In a dispensing pump's PTFE valve block, 38 mm across, a cross duct is drilled from the side and its outer end must be closed for good; 4,000 closures are needed a year. The duct is 2.5 mm wide and opens to 4 mm at a shoulder 13.5 mm from the block's centre plane, which leaves a hole 5.3 mm deep on its axis, 2.7 mm off the block's centre. A collar with only 0.2 mm of clearance slides over the block afterwards, and later a fixed rib stands about 0.3 mm outside the hole. Acids, alkalis and ethanol reach it at 1 bar, and if the pump's outlet is blocked, each extra 0.1 N·m on the wheels adds 2.5 bar.

The closure touches the titrant and stays in for life, so I make it of PTFE like the block. It resists the same liquids and expands at the same rate. It is a plain pin, turned from rod and parted off.

It is 4.09 mm across for the 4 mm hole. That 0.09 mm of interference seals it without thread or glue. A 0.3 mm chamfer at the inner end leads it in.

At 1 bar the liquid pushes on 12.6 mm² with 1.3 N, and each further 2.5 bar adds 3 N. PTFE creeps and its grip may fade, but the rib stops the pin after 0.8 mm, with most of its length still in the hole.

The pin is 4.8 mm long. Its flat end then lies just under the block's round surface, even at the edge. At the hole's full 5.3 mm, one edge would stand out 0.4 mm and catch the collar.

The part in FreeCAD (millimetres):

```python
"""Gallery plug: closes the cross duct.

Z = 0 is the inner end, on the shoulder 13.5 mm from the block's centre plane; +Z points out of the block.
"""

import FreeCAD as App
import Part
from FreeCAD import Vector

GRIP = 0.09
STOPPER_D = 4
STOPPER_L = 4.8

plug = Part.makeCylinder((STOPPER_D + GRIP) / 2, STOPPER_L)
bottom_edges = [e for e in plug.Edges if e.BoundBox.ZMax < 0.01]
plug = plug.makeChamfer(0.3, bottom_edges)

result = plug
Part.show(result)
```
